A launch wheel must sit firmly on a small motor's knurled spindle and still come off for a new tyre, and this part joins the two. From the motor's face, the boss ends at 2.2 mm and the 2.3 mm knurled spindle at 14 mm. The wheel's hub has a hexagon socket, 7.06 mm across flats, open toward the motor from 12 to 22 mm, with a 2 mm floor beyond it; an M3 × 8 screw comes through that floor from the far side. The wheel turns at up to 15,300 rpm with 6.5 mN m, and each ball pushes it sideways with 11 to 17 N. Each machine has two, so 40,000 a year.

At 15,300 rpm the wheel must run true, so the bore and both ends are turned in brass, which cuts quickly and takes a press fit and a thread. Bar of 7 mm hexagon brings the driving flats with it.

The part is 17 mm long, from 5 to 22 mm off the motor's face. It clears the boss by 2.8 mm and fills the socket to its floor, so the screw clamps hub against brass.

The first 9 mm take the spindle in a 2.25 mm bore, a press fit of 0.05 mm. The far end is tapped M3 for 7 mm, and the 8 mm screw reaches 6 mm into it. The spindle ends where the tapping hole begins, 2 mm short of the screw's tip. Both ends are turned down to 6.8 mm with a chamfer, which leads the hexagon into the hub.

CAD program (CadQuery, mm):

```python
"""Shaft adapter. Pressed on the spindle at z = 0, which lies 5 mm off the motor's face; tapped M3 at the far end."""

import math
import cadquery as cq

ADAPTER_AF = 7
ADAPTER_L = 17
ADAPTER_END_D = 6.8
ADAPTER_BORE = 2.25
ADAPTER_TAP = 7

r = ADAPTER_END_D / 2
envelope = (
    cq.Workplane("XZ")
    .polyline([(0, 0), (r, 0), (r + 1, 1), (r + 1, ADAPTER_L - 1), (r, ADAPTER_L), (0, ADAPTER_L)])
    .close()
    .revolve(360, (0, 0, 0), (0, 1, 0))
)

result = (
    cq.Workplane("XY")
    .polygon(6, ADAPTER_AF / math.cos(math.pi / 6))
    .extrude(ADAPTER_L)
    .intersect(envelope)
    .faces(">Z").workplane().hole(ADAPTER_BORE)
    .faces(">Z").workplane().hole(2.5, ADAPTER_TAP + 1)
    .faces(">Z").workplane().hole(3, ADAPTER_TAP)
)
```
